- Seat panel of a child's rocking chair, under a loose cushion. It also ties the two side frames together.
- The sides' inner faces are 364 mm apart. Datum: the line through their rear bores, 20.8 mm round. The front bores lie 251 mm forward and 52 mm lower, and are slots 24 mm long.
- Nuts with a coarse 19 x 5 mm thread bear 9 mm outside each inner face, and must draw the sides tight.
- A backrest turns 75 mm behind the datum, with a rounded end of 16 mm radius.
- Harness straps, 25 mm wide, pass through at 186 mm forward on the centreline, and at 30.5 mm behind, 146.4 mm either side, skewed 15°. Each ends in a 50 x 26 mm plate, 9.5 mm thick with its folded strap, that must pass through. Openings of 5.3 to 9.5 mm are barred.
- A 30 mm tape from the cushion is wound round the front edge.
- Loads: 785 N down; 200 N at any strap.
- 30,000 a year.

A wide panel that must be stiff and light suits double-walled HDPE, blow-moulded with its fastenings in one piece. It is 26 mm thick. Three grooves, 310 mm long, run from side to side underneath and weld the skins together, so their walls work as webs across the span.

The front turns down into an apron. A 290 mm window above its lower edge leaves a rail for the tape, necked over 40 mm to keep the tape in place.

Four threaded studs are blown with the panel. Their journals end about 1 mm short of the nuts' bearing faces, so the nuts clamp. If the rear pair takes the whole load, 392 N x 8 mm / 537 mm³ gives 5.8 MPa, well below HDPE's yield of about 24.

The strap slots are funnels with a rounded throat of 10.3 mm: the folded plate passes and no finger is trapped. The rear edge ends 57 mm behind the datum, about 2 mm from the backrest.

CAD program (CadQuery, mm):

```python
"""Seat."""

import math
import cadquery as cq

WALL = 2.5
DRAFT = 1.5
EDGE_R = 4
MOUTH_R = 3
INSIDE_R = 1.4
JOURNAL_D = 20
JOURNAL_L = 20
JOURNAL_ROOT_R = 1.5
THREAD_D, ROOT_D, PITCH, TURNS = 19, 16, 5, 2  # a coarse buttress thread
RIDGE_Z, RIDGE_W, CREST_W, FLANK = 2, 2.4, 1.4, 0.25  # it starts so far from the journal; the loaded flank rises so far
NUT_H = 18.5
HEAD_H = 4
COUNTERBORE = 19
STUD_L = NUT_H - HEAD_H
CLAMP_GAP = 1
INNER_Y, SIDE_T = 182, 28
OUTER_Y = INNER_Y + SIDE_T
FRONT_RAKE = 20
SEAT_STUD = (17, 194)
APRON_STUD = (268, 142)
SEAT_T, SEAT_RISE, SEAT_TAIL, SEAT_BEND_R = 26, 3, 57, 34
APRON_DROP, WINDOW_W, WINDOW_X = 33, 290, 247
NECKING, NECKING_W = (3, 1), 40  # the front rail is so much lower and thinner each side, for the cushion's tie
RIB_XS, RIB_L, RIB_W, RIB_R, TACK = (30, 90, 150), 310, 28, 3.7, 3  # tack-offs that weld the two skins
SLOT_L, SLOT_W, SLOT_TAPER = 28, 8.5, 15  # for 25 mm webbing: a funnel whose rounded throat passes an anchor with its folded strap, and traps no finger
WAIST_SKEW = 15


def in_side_view(point, slope=0):
    """A frame at a place of the side view, whose x falls toward the front by slope."""
    return cq.Location((point[0], 0, point[1]), (0, slope, 0))


SEAT = in_side_view(SEAT_STUD, -SEAT_RISE)
APRON = in_side_view(APRON_STUD, 90 - FRONT_RAKE)
SIDE_FLOOR = OUTER_Y - COUNTERBORE


def rounded_rect(width, height, r):
    return cq.Sketch().rect(width, height).vertices().fillet(r)


def cut_rounded(body, tool, r):
    """Cut the tool out of the body and round the rims that it leaves in the body's faces."""
    old = cq.Compound.makeCompound(body.val().Edges() + tool.Edges())

    def is_rim(edge):
        return old.distance(cq.Vertex.makeVertex(*edge.positionAt(0.5).toTuple())) > 1e-3

    return body.cut(tool).edges().filter(is_rim).fillet(r)


def recesses(depth, t, taper=18, floor_r=1):
    """The steel that forms the ribs' recesses in the seat's underside, in the seat's frame; it stands 5 proud."""
    grow = (5 * math.sin(math.radians(taper)) + t) / math.cos(math.radians(taper))
    return (
        cq.Workplane("XY", origin=(0, 0, -SEAT_T / 2 - 5))
        .pushPoints([(x - SEAT_STUD[0], 0) for x in RIB_XS])
        .slot2D(RIB_L + 2 * grow, RIB_W + 2 * grow, 90)
        .extrude(5 + depth + t, taper=taper)
        .faces(">Z").edges().fillet(floor_r + t)
        .val()
    )


def strap_slot(t):
    """The steel for a slot in a panel whose underside is at z = 0."""
    sections = [
        rounded_rect(
            SLOT_W + 2 * (z * math.tan(math.radians(SLOT_TAPER)) + t),
            SLOT_L + 2 * (z * math.tan(math.radians(DRAFT)) + t),
            1.2 + t,
        ).moved(cq.Location((0, 0, z)))
        for z in (-4, 40)
    ]
    return cq.Workplane("XY").placeSketch(*sections).loft(ruled=True).val()


def ends(x, y, z):
    """The frames at both ends of a cross member, right one first; their z points outward."""
    return [cq.Location((x, -y, z), (90, 0, 0)), cq.Location((x, y, z), (-90, 0, 0))]


def stud(t):
    """Along z; z = 0 is CLAMP_GAP short of the face on which the tightened nut bears."""
    journal, core, step = JOURNAL_D / 2 - t, ROOT_D / 2 - t, -0.2
    profile = cq.Workplane("XZ").moveTo(0, -JOURNAL_L).lineTo(journal, -JOURNAL_L)
    if t:
        diagonal = t * math.sqrt(0.5)
        profile = (
            profile.lineTo(journal, step - math.sqrt(t**2 - (ROOT_D / 2 - journal) ** 2))
            .threePointArc((ROOT_D / 2 - diagonal, step - diagonal), (core, step))
        )
    else:
        profile = profile.lineTo(journal, step).lineTo(core, step)
    body = (
        profile.lineTo(core, STUD_L - t).lineTo(0, STUD_L - t).close()
        .revolve(360, (0, 0, 0), (0, 1, 0))
    )
    if not t:
        helix = cq.Wire.makeHelix(PITCH, PITCH, ROOT_D / 2)
        foot, crest = ROOT_D / 2 - 0.2, THREAD_D / 2
        turn = (
            cq.Workplane("XZ")
            .polyline([(foot, 0), (crest, FLANK), (crest, FLANK + CREST_W), (foot, RIDGE_W)]).close()
            .sweep(helix, isFrenet=True)
        )
        for k in range(TURNS):
            body = body.union(turn.translate((0, 0, RIDGE_Z + k * PITCH)))
    return body.val()


def flare(d, r, t):
    """The rounded root of a round bar that rises from a face at z = 0."""
    rim, top = d / 2 + r - 0.65 * t, r - 0.1
    diagonal = (r + t) * math.sqrt(0.5)
    return (
        cq.Workplane("XZ")
        .moveTo(0, -7)
        .lineTo(rim, -7)
        .lineTo(rim, top - math.sqrt((r + t) ** 2 - (0.65 * t) ** 2))
        .threePointArc((d / 2 + r - diagonal, top - diagonal), (d / 2 - t, top))
        .lineTo(0, top)
        .close()
        .revolve(360, (0, 0, 0), (0, 1, 0))
        .val()
    )


SEAT_STUDS = [end for x, z in (SEAT_STUD, APRON_STUD) for end in ends(x, SIDE_FLOOR - CLAMP_GAP, z)]
SEAT_BEND = math.radians(90 - FRONT_RAKE + SEAT_RISE)
SEAT_KNEE = (  # along the seat, from its rear studs to the apron's line
    (APRON_STUD[0] - SEAT_STUD[0]) * math.cos(math.radians(FRONT_RAKE))
    + (APRON_STUD[1] - SEAT_STUD[1]) * math.sin(math.radians(FRONT_RAKE))
) / math.sin(SEAT_BEND)


def at(frame, x, y=0, z=0):
    return (frame * cq.Location((x, y, z))).toTuple()[0]


def side_view(point):
    return point[0], point[2]


def rail_necking(t):
    """The steel that narrows the middle of the front rail."""
    floor = NECKING_W / 2 + t / 4
    sections = [
        rounded_rect(
            APRON_DROP + 2 * (way * NECKING[0] - t),
            SEAT_T + 2 * (way * NECKING[1] - t),
            EDGE_R + 1 - t,
        ).moved(cq.Location((0, 0, y)))
        for y, way in ((-floor - 10, 1), (-floor, -1), (floor, -1), (floor + 10, 1))
    ]
    rail = cq.Workplane("XZ").placeSketch(*sections).loft(ruled=True)
    steel = cq.Workplane("XY").box(APRON_DROP + 12, 2 * floor + 18, SEAT_T + 12).cut(rail)
    return steel.val().moved(APRON * cq.Location((APRON_DROP / 2, 0, 0)))


def seat_body(t):
    """x runs forward from the chair's middle and z up from the floor; the datum, the rear studs' line, is at x = 17, z = 194."""
    half = SEAT_T / 2 - t
    mitre = half * math.tan(SEAT_BEND / 2)
    end_r = EDGE_R + 1 - t
    corners = [
        (at(SEAT, t - SEAT_TAIL, 0, -half), end_r),
        (at(SEAT, t - SEAT_TAIL, 0, half), end_r),
        (at(SEAT, SEAT_KNEE + mitre, 0, half), SEAT_BEND_R + half),
        (at(APRON, APRON_DROP - t, 0, half), end_r),
        (at(APRON, APRON_DROP - t, 0, -half), end_r),
        (at(SEAT, SEAT_KNEE - mitre, 0, -half), SEAT_BEND_R - half),
    ]
    body = (
        cq.Workplane("XZ")
        .polyline([side_view(point) for point, r in corners]).close()
        .extrude(INNER_Y - t, both=True)
    )
    for point, r in corners:
        body = body.edges(cq.selectors.NearestToPointSelector(point)).fillet(r)
    body = body.faces("|Y").edges().fillet(EDGE_R - t)

    # the window's head is upright, to draw from the upper half
    sill = side_view(at(APRON, t, 0, 60))
    foot_x = WINDOW_X - t
    foot = (foot_x, sill[1] - (sill[0] - foot_x) * math.tan(math.radians(FRONT_RAKE)))
    window = (
        cq.Workplane("XZ")
        .polyline([foot, sill, (sill[0], 260), (foot_x - 4, 260)]).close()
        .extrude(WINDOW_W / 2 + t, both=True)
        .faces("|Y").edges("not (>X or >Z)").fillet(5 + t)
    )
    body = cut_rounded(body, window.val(), EDGE_R - t)
    body = body.cut(rail_necking(t))

    body = cut_rounded(body, recesses(SEAT_T - TACK, t).moved(SEAT), RIB_R - t)

    slot = strap_slot(t)
    slots = cq.Compound.makeCompound([slot.moved(place) for place in SEAT_SLOTS])
    body = cut_rounded(body, slots, max(MOUTH_R - t, INSIDE_R))

    bar = stud(t)
    body = body.union(cq.Compound.makeCompound([bar.moved(end) for end in SEAT_STUDS]))
    root = flare(JOURNAL_D, JOURNAL_ROOT_R, t)
    face = cq.Location((0, 0, INNER_Y - SIDE_FLOOR + CLAMP_GAP))
    return body.union(cq.Compound.makeCompound([root.moved(end * face) for end in SEAT_STUDS]))


WAIST_SLOT, CROTCH_SLOT_X = (-30.5, 146.4), 186  # in the seat, from its rear studs
SEAT_SLOTS = [
    SEAT * cq.Location((0, 0, -SEAT_T / 2)) * slot
    for slot in (
        cq.Location((CROTCH_SLOT_X, 0, 0)),
        *[
            cq.Location((WAIST_SLOT[0], way * WAIST_SLOT[1], 0), (0, 0, way * (90 + WAIST_SKEW)))
            for way in (-1, 1)
        ],
    )
]
open_stud = SEAT_STUDS[1]

bore = cq.Workplane("XY").cylinder(2 * WALL, ROOT_D / 2 - WALL).val()

result = (
    seat_body(0)
    .cut(seat_body(WALL))
    .cut(bore.moved(open_stud * cq.Location((0, 0, STUD_L))))
)
```
